Behind each load wheel of a 3 t forklift, the frame needs a wall that closes the wheel's well and ties the outer side plate to the main rail. The two plates face each other 218.7 mm apart. The wall's front face lies 300 mm behind the axle, the tyre's radius is 228.5 mm, the frame's floor plate has its top 85.9 mm above the ground, and the rail and side plate end 625 mm above the ground. Half of the wheel's 42 kN comes into the side plate and has to return to the rail. A brake lead passes through at axle height, 228.5 mm up and midway between the plates, in a grommet that needs a 20 mm hole. Two per truck.

This wall works in shear, so a plain rectangle between the two plates is enough: 218.7 mm wide and 514 mm high, standing on the floor plate. It is laser cut from 15.88 mm S355 and welded to the rail, the side plate and the floor.

The 21 kN from the side plate gives 21,000 / (494 × 15.88) = 2.7 MPa at the section through the lead's hole, so strength doesn't set the thickness. The tyre keeps 71.5 mm of clearance. The single 20 mm hole is cut with the outline, and nothing needs machining after welding.

The model, in build123d:

```python
"""Well wall."""

from build123d import *

X = Vector(1, 0, 0)
PLATE_16 = 15.88
INCH = 25.4
HALF = 600
SKIRT = 70
SIDE_IN = HALF - PLATE_16
FLOOR = SKIRT + PLATE_16
RAIL_IN = 340
RAIL_OUT = RAIL_IN + INCH
FRONT_WALL = 300
GROMMET_D = 20
WHEEL_D = 457
AXLE_Z = WHEEL_D / 2
WHEEL_Y = (RAIL_OUT + SIDE_IN) / 2


def seat(point, way):
    """A place whose z points along way."""
    return Plane(Vector(point), z_dir=Vector(way)).location


def block(x0, x1, y0, y1, z0, z1, mode=Mode.ADD):
    with Locations(((x0 + x1) / 2, (y0 + y1) / 2, (z0 + z1) / 2)):
        Box(abs(x1 - x0), abs(y1 - y0), abs(z1 - z0), mode=mode)


def boss(points, way, d, length, mode=Mode.ADD):
    with Locations(*[seat(p, way) for p in points]):
        Cylinder(d / 2, length, align=(Align.CENTER, Align.CENTER, Align.MIN), mode=mode)


def bore(points, way, d, length):
    boss(points, way, d, length, Mode.SUBTRACT)


with BuildPart() as wall:
    block(FRONT_WALL, FRONT_WALL + PLATE_16, RAIL_OUT, SIDE_IN, FLOOR, 600)
    bore([(FRONT_WALL, WHEEL_Y, AXLE_Z)], X, GROMMET_D, PLATE_16)  # for the wheel brake's lead

result = wall.part
```
